Behind a robot's face, two eyes are lit by separate colour LEDs on one circuit board. Light from one must not reach the other. The same piece has to keep the two eye rings from falling back or turning.

Datum: the board's front face, midway between the eyes; measure forward.

- Eye centres are 11.5 mm to each side. Each ring ends in a 20.2 mm flange, from 4.8 to 6.0 mm ahead, with a 14.3 mm light opening.
- The flanges are cut flat where they face each other, 4.4 mm apart.
- A round post, 3.8 to 3.9 mm thick over its last 4.8 mm, runs from the face to the board, 10.9 mm above the eyes' line and in the middle. The board is screwed on last, to this post and to two like it, 15.1 mm below the eyes' line and 13 mm to each side.

Loads are negligible. The place is dry and closed. Quantity: 30,000 a year.

Two short tubes do both jobs. Each fills the 4.8 mm between board and flange, so the screwed board holds the rings forward while the tube's wall shuts in the light. Inside they measure at least 16.4 mm, wider than the ring's 14.3 mm opening, so they cast no shadow. Outside they are about 19 mm, which bears on the flange and leaves 4 mm between the tubes.

A 1.3 mm web joins the tubes and rises to an eye with a 4 mm hole round the post, which locates the piece before the board goes on. From the web a nose, 4.3 mm wide, reaches 1.2 mm forward between the flanges' flats. With 0.05 mm a side it stops both rings from turning.

Dark ABS blocks the light without paint. All features run fore and aft, so it is moulded in a plain two-part tool and needs no fastener of its own.

CAD program (CadQuery, mm):

```python
"""Light baffle. Two tubes that keep each eye's light to itself and hold the rings in.

Drawn in the robot's axes: forward is -y and up is +z. The brief's datum lies at (0, -13, 164.6).
"""

import math
import cadquery as cq

BOTH = (1, -1)
DRAFT = math.tan(math.radians(0.7))  # of the tubes, outside and inside
EYE_X = 11.5
EYE_Z = 164.6
EYE_D = 17.6
EYE_SEAT = -19
EYE_FLANGE = 1.2
EYE_FLAT = 2.2
HEAD_BOARD_Y = -13
HEAD_BOARD_SCREWS = [(0, 175.5), (13, 149.5), (-13, 149.5)]


def pin(x, z, y0, y1, d, draft=DRAFT):
    """A round boss or recess along y: d at y0, and wider by its draft toward y1."""
    length = abs(y1 - y0)
    return cq.Solid.makeCone(d / 2, d / 2 + draft * length, length, cq.Vector(x, y0, z), cq.Vector(0, y1 - y0, 0))


front = EYE_SEAT + EYE_FLANGE
boss_z = HEAD_BOARD_SCREWS[0][1]

bridge = cq.Workplane(origin=(0, front, EYE_Z - 4)).box(
    6.4, 1.3, boss_z - (EYE_Z - 4), centered=(True, False, False)
)
# eye round the upper boss
eye = cq.Workplane("XZ", origin=(0, front, boss_z)).circle(6.4 / 2).extrude(-1.3)
# nose between the flats of the rings
nose = cq.Workplane(origin=(0, EYE_SEAT, EYE_Z)).box(
    2 * (EYE_FLAT - 0.05), front + 0.5 - EYE_SEAT, 6, centered=(True, False, True)
)
boss_hole = cq.Workplane("XZ", origin=(0, front - 1, boss_z)).circle(4 / 2).extrude(-3)

baffle = bridge.union(eye)
for s in BOTH:
    baffle = baffle.union(cq.Workplane(obj=pin(s * EYE_X, EYE_Z, HEAD_BOARD_Y, front, EYE_D + 1.4)))
baffle = baffle.union(nose).cut(boss_hole)
for s in BOTH:
    baffle = baffle.cut(cq.Workplane(obj=pin(s * EYE_X, EYE_Z, front - 1, HEAD_BOARD_Y + 1, EYE_D - 1.2)))

result = baffle
```
